A clamp's aluminium tail is held between two bronze nuts on an upright M16 rod. The tail tilts but the nuts stay square to the rod, so each nut needs a loose seat that keeps full contact between them.

- Nut: 26 mm in diameter, with a convex ball face of radius 20 mm, centred on the rod.
- Tail: a flat-bottomed recess, 28 mm across and 4 mm deep, round an 18 mm eye. A 16.5 mm slot leads out of the eye to one side.
- Tilt: 1.78° one way and 0.8° the other. The seat has to shift up to 0.8 mm in the recess as the tail swings.
- Load: 1.8 kN at proof, plus about 1.2 kN when the nuts are locked against each other.
- It moves only when sag is trimmed, with a trace of grease.
- Surroundings: clean-room air at 15 to 60 °C, wiped with isopropanol and water.
- Two per clamp, 120 a year.

A flat washer would let the nut bear on one edge as soon as the tail tilts. This one is flat below, to slide on the recess's floor, and hollow above with the nut's own 20 mm radius, to swivel on it.

It is 26 mm in diameter, so it can move 1 mm each way in the recess, against 0.8 mm needed. The bore is 18 mm. At full tilt the washer leans about 0.6 mm off the rod's axis, and the bore has 1 mm to spare all round.

With 3 mm of thickness the hollow opens to 24.5 mm and leaves just under 1 mm of metal at the bore. The flat side rests on about 200 mm² of aluminium, since the eye and slot take the rest. Locked and at proof load that is 3000/200 = 15 MPa, which 6061-T6 carries.

The nut is bronze, so the seat is 303 stainless, turned from bar, tumbled and passivated.

The part in build123d (millimetres):

```python
"""Seat washer. z = 0 is level with the tail's face."""

from math import sqrt
from build123d import *

TILT_NUT_D, SPHERE_R = 26, 20  # a ball-faced nut above the tail and one below
WASHER_BORE = 18
WASHER_MOUTH = 24.5
WASHER_T = 3
WASHER_SUNK = 4
ON_FLOOR = (Align.CENTER, Align.CENTER, Align.MIN)
SPHERE_Z = sqrt(SPHERE_R**2 - (WASHER_MOUTH / 2) ** 2) - WASHER_SUNK + WASHER_T  # a ball face's centre over the tail

with BuildPart() as washer:
    with Locations((0, 0, -WASHER_SUNK)):
        Cylinder(TILT_NUT_D / 2, WASHER_T, align=ON_FLOOR)
    Hole(WASHER_BORE / 2)
    with Locations((0, 0, SPHERE_Z)):
        Sphere(SPHERE_R, mode=Mode.SUBTRACT)

result = washer.part
```
